- The link between shoulder and elbow of a 10 kg palletizing robot. The two axes are parallel, 610 mm apart.
- Datum: the shoulder gear's output face, on its axis. The face is 128 mm across, with six M14 holes in two rows, 84 mm apart and 28 mm in pitch. A steel strip, 81 × 25.4 × 4.8 mm, lies under each row's screw heads.
- The elbow gear faces the same way, 8 mm further out: 100 mm across, six M10 holes, rows 66 mm apart, pitch 20 mm. The same screws clamp a 96 mm shaft flange, seated 41 mm outward of that face.
- Peak torque: 1029 N m at the shoulder, 412 N m at the elbow.
- Two fixed 15 mm buffers stand 102 mm from the shoulder axis and 9 mm outward, at 220° and −50° from forward. The arm must meet them 36° behind and 86° ahead of upright, with up to 32 kN.
- The arm carries the elbow's two buffers, 10 mm across and 12 mm high on M5 studs, 91 mm from the elbow axis and 13 mm inward of the datum. With the arm upright their faces lie at −76° and 245° from forward.
- Both gears are greased through the arm, by an M8 nipple each. Each gear face has three open bores in line between its screw rows, 36 mm apart at the shoulder and 28 mm at the elbow; an 18 × 2 mm O-ring in the arm seals each.
- A 4 mm pin through the arm sets each axis's zero: 95 mm from the shoulder axis at 45°, and 67.5 mm straight below the elbow axis.
- Two plates for the cable conduit go on the outer face, 103 mm outward, with six M5 screws: 16 and 72 mm behind the shoulder axis, and 134, 220 and 351 mm above it.
- Its weight loads the shoulder, so keep it light and stiff.
- 300 a year.

A light, stiff link of this length wants a closed box, and at 300 a year a cored sand casting gives one in a single piece. I use A356, brought to T6 before machining. The waist is about 89 × 82 mm with 10 mm walls. Peak shoulder torque stresses it to only 15 MPa. A blow on a buffer, 32 kN at 102 mm or 3.3 kN m, makes that about 47 MPa, still far under the 165 MPa at which T6 yields, so stiffness sets the size.

Two windows in the outer face carry the core. The lower one also lets the M14 screws in, and they clamp 21 mm of casting against the gear. The face is 24 mm thick round that window's corners, where the section is cut open. In front of the window the side wall thins to 6 mm; the section is wider there, and the blow stresses it to about 40 MPa. At the other end the head is a 41 mm clamp between gear and shaft flange.

Two teeth stand on the 172 mm hub and reach 112 mm from the axis, so they cover the buffers fully. Their flanks lie at 184° and 36° with the arm upright, which gives the two stop angles. Long backs carry the blow into the hub. Both gear seats have 3 mm deep pilots.

CAD program (build123d, mm):

```python
"""Lower arm, upright: x forward, y up, z outward. The shoulder axis is at x = y = 0, and the shoulder gear's output face, the brief's datum, at z = 63."""

import functools
import math
from types import SimpleNamespace as Sizes
from build123d import *

ARM_LENGTH = 610  # between the two axes
J3_RANGE = (-60, 85)
OVERRUN = 2
SMALL_BUFFER = Sizes(d=10, high=12, screw=5, stud=10)
GAUGE = 4
DRAFT = 1.2  # degrees, on all sand castings
STOCK = 3  # on cast faces that are machined
LEAD = 0.6  # lead-in of bores and spigots
PITCH = {3: 0.5, 4: 0.7, 5: 0.8, 6: 1, 8: 1.25, 10: 1.5, 12: 1.75, 14: 2, 16: 2, 25: 1.5}
CLEAR = {3: 3.4, 4: 4.5, 5: 5.5, 6: 6.6, 8: 9, 10: 11, 12: 13.5, 14: 15.5}


def circle_of(diameter, count, first=0.0, at=(0, 0)):
    return [(at[0] + diameter / 2 * math.cos(a), at[1] + diameter / 2 * math.sin(a)) for a in (math.radians(first + 360 * k / count) for k in range(count))]


def grid_of(wide, high, at=(0, 0)):
    return [(at[0] + i * wide / 2, at[1] + j * high / 2) for i, j in ((-1, -1), (1, -1), (1, 1), (-1, 1))]


def swung(points, angle, at=(0, 0)):
    """The points, turned about the origin and then moved; their roundings stay."""
    c, s = math.cos(math.radians(angle)), math.sin(math.radians(angle))
    return [(at[0] + x * c - y * s, at[1] + x * s + y * c, *rest) for x, y, *rest in points]


def rows_of(gear, angle=0.0, at=(0, 0)):
    """The two rows of three screws in a cycloidal reducer's carrier."""
    return swung([(x, y) for x in (gear.row, -gear.row) for y in (-gear.step, 0, gear.step)], angle, at)


def bores_of(gear, angle=0.0, at=(0, 0)):
    """The three bores that go through a carrier: the middle one, and one for each crankshaft."""
    return swung([(0, 0), (0, gear.crank), (0, -gear.crank)], angle, at)


MOTOR_130 = Sizes(side=130, length=150, cap=82, cap_high=44, spigot=110, spigot_high=5, circle=145, screw=8, flange=12, shaft=19, shaft_long=35, key=6, end_screw=6, power_at=45, cord=2)
MOTOR_80 = Sizes(side=80, length=112, cap=60, cap_high=30, spigot=70, spigot_high=3, circle=90, screw=6, flange=8, shaft=16, shaft_long=28, key=5, end_screw=5, power_at=62, cord=1.5)
GEAR_40 = Sizes(outer=190, spigot=160, carrier=128, nose=7, flange=(31, 53), back=59, circle=175, screw=8, row=42, step=28, row_screw=14, row_deep=24, motor_at=99, hub=30, motor=MOTOR_130,
                plate=15, boss=160, room=132, room_deep=12, crank=36, port_circle=None)
GEAR_20 = Sizes(outer=145, spigot=124, carrier=100, nose=6, flange=(25, 45), back=50, circle=135, screw=6, row=33, step=20, row_screw=10, row_deep=18, motor_at=83, hub=25, motor=MOTOR_80,
                plate=12, boss=120, room=102, room_deep=9, crank=28, port_circle=94)
PILOT_DEEP = 3  # of a carrier in its link
O_RING, THIN_O_RING = 2, 1.5  # cords
GROOVE = {O_RING: (2.7, 1.6), THIN_O_RING: (2.1, 1.2)}  # width and depth
BORE_RING = 18  # O-ring round each of a carrier's open bores
NIPPLE, NIPPLE_THREAD = 8, 10  # DIN 71412 A M8, and its tapped depth
ROW_GRIP = 21
ROW_SLOT = 26
J2_OUTPUT = 63
J2_STOP_AT = (102, 72)
HUB, HEAD = 172, 132
ARM_PARTING, ARM_WALL = 88, 10
HUB_FACE, HUB_BACK, HUB_FLOOR = 103, 62, 97
WAIST_FACE, WAIST_BACK, WAIST_FRONT, WAIST_REAR = 164, 82, 4, -85
HEAD_FACE, HEAD_BACK = 130, 70
HUB_PAD, HEAD_PAD = 146, 116
J2_ROWS, J3_ROWS = 22, 8  # degrees
HUB_RECESS, HUB_RECESS_DEEP, HUB_BOSS, HUB_BOSS_FACE = 132, 1.5, 40, 99.5
HUB_TEETH, TOOTH_REACH, TOOTH_FACE = [(36, 46, (30, 116)), (184, 174, (-81, 70))], 112, 92  # degrees: the flank that meets a buffer, and the tip's end; where the back runs into the arm
J2_GAUGE = circle_of(190, 1, 45)  # through the front tooth, into the shoulder's fixed housing when the arm is upright
J3_STOP_AT, J3_STOP_BOSS = (91, 50), (82, 104, 42)  # radius and distance out of the buffers; their boss under the head: radius from and to, face
J3_STOP_CORNER, J3_STOP_BLEND = 4, 10  # that boss's corners, and the blend round its root
J3_GAUGE = circle_of(GEAR_20.circle, 1, -90)  # through the arm's back, into the forearm's root when the two are square
HEAD_NIPPLE_AT, HEAD_WELL = 130, 12  # degrees; its hole meets a well under the carrier's middle
J3_OUTPUT = 71
STUB_SEAT = 112
STUB_FLANGE = 96
CLAMP_PLATES, CLAMP_HOLES, CLAMP_FACE = [(-44, 177), (-44, 394)], (56, 86), 166
LOWER_WINDOW = [(0, 0, 68, "hub"), (12, 149, 7), (-6, 149, 6), (-6, 123, 8), (-69, 123, 14)]
BROW = (24, 160, 215)  # the face is thicker round the lower window's corners: its wall, up to where, and where it has run out
ROOM_BLEND = 5  # of the hollow's corners behind the face
UPPER_WINDOW = [(0, 476, 16), (29, 556, 14), (-54, 556, 16), (-60, 476, 18)]
ARM_TOOLING = [(x, y + step) for x, y in CLAMP_PLATES for step in (-20, 20)]  # holes that hold the casting on the router, under the plates
ROOT_LUG_FLANK = -14
REAR_ROOT_LUG = (158, 140)


def outline(points, inset=0.0):
    """A face of lines and arcs, counter-clockwise: (x, y, r) is a corner rounded by r, (x, y, r, "hub") a circle that the outline wraps."""
    centres = [Vector(p[0], p[1]) for p in points]
    hubs = [(p[2] if len(p) > 3 else 0) for p in points]
    count, ways, edges = len(points), [], []
    for i in range(count):
        span = centres[(i + 1) % count] - centres[i]
        ways.append(span.normalized().rotate(Axis.Z, -math.degrees(math.asin((hubs[(i + 1) % count] - hubs[i]) / span.length))))
    arcs = []
    for i, p in enumerate(points):
        before, after = (Vector(w.Y, -w.X) for w in (ways[i - 1], ways[i]))
        turn = math.degrees(math.atan2(ways[i - 1].cross(ways[i]).Z, ways[i - 1].dot(ways[i])))
        turn = turn % 360 if hubs[i] else turn
        radius = math.copysign(p[2], turn)
        middle = before.rotate(Axis.Z, turn / 2)
        if not hubs[i] and radius * (radius - inset) <= 0:
            centre = centres[i] - middle * ((inset + radius) / math.cos(math.radians(turn / 2)))
        else:
            centre, radius = centres[i] - middle * (0 if hubs[i] else radius / math.cos(math.radians(turn / 2))), radius - inset
        arcs.append([centre + way * radius for way in (before, middle, after)])
    for arc, following, way in zip(arcs, arcs[1:] + arcs[:1], ways):
        assert (following[0] - arc[2]).dot(way) > 0, f"two roundings overlap at {arc[2]}"
        if (arc[0] - arc[2]).length > 1e-6:
            edges.append(Edge.make_three_point_arc(*arc))
        edges.append(Edge.make_line(arc[2], following[0]))
    return Face(Wire(edges))


def oblong(x0, x1, y0, y1, radius):
    return outline([(x0, y0, radius), (x1, y0, radius), (x1, y1, radius), (x0, y1, radius)])


def disc(diameter, at=(0, 0)):
    return Face(Wire.make_circle(diameter / 2, Plane((*at, 0))))


def drafted(face, low, high, parting=None, edge=0.0, on=Plane.XY, draft=DRAFT):
    """The face drawn from the parting down to low and up to high, with draft; edge rounds both ends, or (low, high)."""
    parting, halves = low if parting is None else parting, []
    for end, radius in zip((low, high), edge if isinstance(edge, tuple) else (edge, edge)):
        if end != parting:
            half = Solid.extrude_taper(face, (0, 0, abs(end - parting)), draft) if draft else Solid.extrude(face, (0, 0, abs(end - parting)))
            half = half.fillet(radius, half.faces().sort_by(Axis.Z)[-1].edges()) if radius else half
            halves.append((half if end > parting else half.mirror(Plane.XY)).translate((0, 0, parting)))
    return (halves[0].fuse(halves[1]) if len(halves) > 1 else halves[0]).solid().transform_shape(on.reverse_transform)


def prism(face, low, high, on=Plane.XY):
    return drafted(face, low, high, on=on, draft=0)


def chamfered(points):
    """A polygon's corners; (a, b, c) is broken by a chamfer of c."""
    out = []
    for before, p, after in zip(points[-1:] + points[:-1], points, points[1:] + points[:1]):
        for q in (before, after) if len(p) > 2 else (p,):
            step = p[2] / math.dist(p[:2], q[:2]) if len(p) > 2 else 0
            out.append((p[0] + (q[0] - p[0]) * step, p[1] + (q[1] - p[1]) * step))
    return out


def half_section(points):
    """The half section (radius, height) of a round piece."""
    return Face(Wire.make_polygon([(r, 0, z) for r, z in chamfered(points)]))


def round_body(points, at=(0, 0), on=Plane.XY):
    return Solid.revolve(half_section(points), 360, Axis.Z).moved(on.location * Pos(*at))


def sink(on, points, profile, mode=Mode.SUBTRACT):
    """Cuts a round hole at each point of a plane; the profile is (diameter, depth) from the mouth down."""
    section = [(0, -profile[0][1]), *((d / 2, -z) for d, z in profile)] + ([(0, -profile[-1][1])] if profile[-1][0] else [])
    add([round_body(section, p, on) for p in points], mode=mode)


def point_of(diameter):
    return diameter / 2 / math.tan(math.radians(70))


def core_drill(thread):
    return round(thread - PITCH[thread] + 0.01, 1)


def tapped(on, points, thread, deep, through=False):
    core, floor = core_drill(thread), deep + 2 * PITCH[thread]
    sink(on, points, [(thread, 0), (thread, deep)] + ([] if through else [(core, deep), (core, floor), (0, floor + point_of(core))]))


def drilled(on, points, diameter, deep):
    sink(on, points, [(diameter, 0), (diameter, deep)])


def blind(on, points, diameter, deep):
    sink(on, points, [(diameter, 0), (diameter, deep), (0, deep + point_of(diameter))])


BORE_RING_SEAT = (BORE_RING + 2 * O_RING, GROOVE[O_RING][1])


def seat(on, at, diameter, deep):
    """A bore with its lead-in."""
    sink(on, [at], [(diameter + 2 * LEAD, 0), (diameter, LEAD), (diameter, deep)])


def faced(face, level, reach, on=Plane.XY):
    """Mills away what stands within the face, from the level on by reach."""
    add(prism(face, min(level, level + reach), max(level, level + reach), on), mode=Mode.SUBTRACT)


def above(z, on=Plane.XY):
    return on.offset(z)


def below(z, on=Plane.XY):
    """The plane at z whose holes run upward; its points keep their x, and their y changes sign."""
    return Plane(on.offset(z).origin, on.x_dir, -on.z_dir)


def flipped(points):
    return [(x, -y) for x, y in points]


def creases(part, inside=True):
    """The sharp inside corners of a casting, or its sharp outside edges."""
    solid, sides = part.solid(), {}
    for face in solid.faces():
        for edge in face.edges():
            sides.setdefault(edge, []).append(face.normal_at(edge @ 0.5))
    return [edge for edge, (a, *b) in sides.items() if b and a.dot(b[0]) < 0.95 and solid.is_inside(edge @ 0.5 + (a - b[0]).normalized() * 0.1) == inside]


def row_slots(gear, angle, at=(0, 0)):
    holes = rows_of(gear, angle, at)
    return [outline([(*holes[k], ROW_SLOT / 2, "hub"), (*holes[k + 2], ROW_SLOT / 2, "hub")]) for k in (0, 3)]


def radial(angle, radius, z, at=(0, 0)):
    """The plane that looks outward from an axis."""
    (origin,), (out, across) = swung([(radius, 0)], angle, at), swung([(1, 0), (0, 1)], angle)
    return Plane((*origin, z), (*across, 0), (*out, 0))


def buffer_seat(buffer, angle, radius, z, side, beside=0.0, at=(0, 0), lean=0.0):
    """The plane under a buffer whose face lies along the angle, or beside it; side 1 looks counter-clockwise; it leans with the casting's draft."""
    (origin,), (along, out) = swung([(radius, beside - side * buffer.high)], angle, at), swung([(1, 0), (0, side)], angle)
    return Plane((*origin, z), (*along, 0), (*out, math.tan(math.radians(lean))))


def stud_holes(seats, buffer):
    for on in seats:
        tapped(on, [(0, 0)], buffer.screw, buffer.stud + 2)


def grown(height):
    """What the draft takes from a wall over this height."""
    return height * math.tan(math.radians(DRAFT))


ARM_HEAD = (0, ARM_LENGTH)
ARM_PLAN = [(0, 0, HUB / 2, "hub"), (WAIST_FRONT, 168, 260), (WAIST_FRONT, 445, 400), (*ARM_HEAD, HEAD / 2, "hub"), (WAIST_REAR, 470, 600)]
ARM_SIDE = [(-100, HUB_BACK, 0), (95, HUB_BACK, 120), (190, WAIST_BACK, 200), (440, WAIST_BACK, 200), (535, HEAD_BACK, 120), (700, HEAD_BACK, 0),
            (700, HEAD_FACE, 0), (546, HEAD_FACE, 60), (458, WAIST_FACE, 80), (112, WAIST_FACE, 60), (22, HUB_FACE, 60), (-100, HUB_FACE, 0)]
CLAMP_SCREWS = grid_of(*CLAMP_HOLES, CLAMP_PLATES[0]) + grid_of(*CLAMP_HOLES, CLAMP_PLATES[1])[:2]
J3_STOPS = [(ROOT_LUG_FLANK + J3_RANGE[0] - OVERRUN, 1), (REAR_ROOT_LUG[0] + J3_RANGE[1] + OVERRUN, -1)]
J3_SEATS = [buffer_seat(SMALL_BUFFER, angle, *J3_STOP_AT, side, at=ARM_HEAD, lean=-DRAFT) for angle, side in J3_STOPS]
HUB_NIPPLE, HEAD_NIPPLE = above(HUB_BOSS_FACE), radial(HEAD_NIPPLE_AT, HEAD / 2, ARM_PARTING, ARM_HEAD)
ARM_GAUGE = swung(J3_GAUGE, 0, ARM_HEAD)


def hub_tooth(flank, tip, back):
    """A radial flank with a round root, and a long back; it bears its buffer's 32 kN."""
    side, root = math.copysign(1, tip - flank), HUB / 2 + 0.5
    corners = [(HUB_PAD / 2 + 2, flank - 18 * side, 2), (HUB / 2 - 3, flank - 18 * side, 2), (root, flank, 7), (TOOTH_REACH, flank, 3), (TOOTH_REACH, tip, 14)]
    points = [swung([(radius, 0, rounding)], angle)[0] for radius, angle, rounding in corners] + [(*back, 2), swung([(HUB_PAD / 2 + 2, 0, 2)], tip + 12 * side)[0]]
    return outline(points[::int(side)], -grown(ARM_PARTING - J2_STOP_AT[1]))


@functools.cache
def arm_outside():
    with BuildPart() as arm:
        add(drafted(outline(ARM_PLAN), HUB_BACK - 10, WAIST_FACE + 10, ARM_PARTING))
        add(prism(outline(ARM_SIDE), -HUB, HUB, Plane.YZ), mode=Mode.INTERSECT)
        crests = [e for e in arm.edges() if abs((e @ 0).Z - ARM_PARTING) > 1 and abs((e @ 1).Z - ARM_PARTING) > 1 and abs((e @ 0).Y - (e @ 1).Y) > 0.01]
        fillet([e for e in crests if e.center().Z > ARM_PARTING], 14)
        fillet([e for e in crests if e.center().Z < ARM_PARTING], 5)
        add(drafted(disc(HUB_PAD), J2_OUTPUT - PILOT_DEEP - STOCK, ARM_PARTING, ARM_PARTING))
        add(drafted(disc(HEAD_PAD, ARM_HEAD), J3_OUTPUT - PILOT_DEEP - STOCK, ARM_PARTING, ARM_PARTING))
        fillet(creases(arm.part), 3)
        add([drafted(hub_tooth(*sizes), HUB_BACK + 0.5, TOOTH_FACE, ARM_PARTING, 1.5) for sizes in HUB_TEETH])
        low, high = (swung([(r, -side * SMALL_BUFFER.high, J3_STOP_CORNER) for r in J3_STOP_BOSS[:2]], angle, ARM_HEAD) for angle, side in J3_STOPS)
        add(drafted(outline(high + low[::-1], -grown(WAIST_BACK - J3_STOP_AT[1])), J3_STOP_BOSS[2], WAIST_BACK, WAIST_BACK, 1))
        fillet(arm.edges(Select.NEW), J3_STOP_BLEND)
        add([drafted(disc(17, p), WAIST_FACE - 20, CLAMP_FACE + 2) for p in CLAMP_SCREWS])
        add(drafted(disc(STUB_FLANGE - 2 * STOCK, ARM_HEAD), STUB_SEAT + STOCK, HEAD_FACE + 1, HEAD_FACE + 1, 3, draft=3), mode=Mode.SUBTRACT)
    return arm.part


@functools.cache
def arm_room():
    """The hollow of the arm and its two windows, with the prints of their core."""
    brow = WAIST_FACE + ARM_WALL - BROW[0]
    side = ARM_SIDE[:-3] + [(BROW[2], WAIST_FACE, 60), (BROW[1], brow, 60), (ARM_SIDE[-3][0], brow, 60)] + ARM_SIDE[-2:]
    with BuildPart() as room:
        add(drafted(outline(ARM_PLAN, ARM_WALL), HUB_BACK, WAIST_FACE, ARM_PARTING))
        add(prism(outline(side, ARM_WALL), -HUB, HUB, Plane.YZ), mode=Mode.INTERSECT)
        fillet([e for e in creases(room.part, False) if e.center().Z > WAIST_BACK + ARM_WALL + 0.5], ROOM_BLEND)
        add(prism(oblong(-HUB, HUB, -HUB, HUB_PAD / 2 + 7, 1), 0, 200), mode=Mode.SUBTRACT)
        add(prism(oblong(-HUB, HUB, UPPER_WINDOW[1][1] - 4, 2 * ARM_LENGTH, 1), 0, 200), mode=Mode.SUBTRACT)
        add([drafted(disc(16, p), WAIST_FACE - 18, WAIST_FACE, WAIST_FACE, 3) for p in CLAMP_SCREWS], mode=Mode.SUBTRACT)
        add(drafted(outline(LOWER_WINDOW), HUB_FLOOR, WAIST_FACE + 26, HUB_FLOOR + 4, (3, 0)))
        add(drafted(outline(UPPER_WINDOW), ARM_PARTING + 10, WAIST_FACE + 26))
        add(drafted(disc(HUB_RECESS), HUB_FLOOR - HUB_RECESS_DEEP, HUB_FLOOR + 3, HUB_FLOOR + 3, 1))
        add(drafted(disc(HUB_BOSS), HUB_FLOOR - 3, HUB_BOSS_FACE, edge=1.5), mode=Mode.SUBTRACT)
    return room.part


with BuildPart() as arm:
    add(arm_outside())
    add(arm_room(), mode=Mode.SUBTRACT)
    for at, gear, output, pad, rows in (((0, 0), GEAR_40, J2_OUTPUT, HUB_PAD, J2_ROWS), (ARM_HEAD, GEAR_20, J3_OUTPUT, HEAD_PAD, J3_ROWS)):
        faced(disc(pad + 4, at), output - PILOT_DEEP, -2 * STOCK)
        seat(below(output - PILOT_DEEP), flipped([at])[0], gear.carrier, PILOT_DEEP)
        drilled(below(output), flipped(bores_of(gear, rows, at)), *BORE_RING_SEAT)
    # grease goes in on the output side of both reducers
    blind(below(J3_OUTPUT), flipped([ARM_HEAD]), HEAD_WELL, ARM_PARTING - J3_OUTPUT + 5)
    for port, deep in ((HUB_NIPPLE, HUB_BOSS_FACE - J2_OUTPUT), (HEAD_NIPPLE, HEAD / 2 - 2)):
        drilled(port, [(0, 0)], core_drill(NIPPLE), deep)
        tapped(port, [(0, 0)], NIPPLE, NIPPLE_THREAD, through=True)
    stud_holes(J3_SEATS, SMALL_BUFFER)
    drilled(above(TOOTH_FACE), J2_GAUGE, GAUGE, TOOTH_FACE - HUB_BACK)
    drilled(below(HEAD_BACK - 2), flipped(ARM_GAUGE), GAUGE, 2 * ARM_WALL)
    for slot in row_slots(GEAR_40, J2_ROWS):
        faced(slot, J2_OUTPUT + ROW_GRIP, HUB_FACE - J2_OUTPUT - ROW_GRIP)
    drilled(above(HUB_FLOOR), rows_of(GEAR_40, J2_ROWS), CLEAR[GEAR_40.row_screw], HUB_FLOOR - J2_OUTPUT)
    seat(above(HEAD_FACE), ARM_HEAD, STUB_FLANGE, HEAD_FACE - STUB_SEAT)
    faced(disc(STUB_FLANGE, ARM_HEAD), HEAD_FACE, 10)
    drilled(above(STUB_SEAT), rows_of(GEAR_20, J3_ROWS, ARM_HEAD), CLEAR[GEAR_20.row_screw], STUB_SEAT - J3_OUTPUT)
    faced(oblong(-HUB, HUB, 100, 480, 1), CLAMP_FACE, 2 * STOCK)
    tapped(above(CLAMP_FACE), CLAMP_SCREWS, 5, 12)
    drilled(above(CLAMP_FACE), ARM_TOOLING, CLEAR[6], CLAMP_FACE - HUB_BACK)

result = arm.part
```
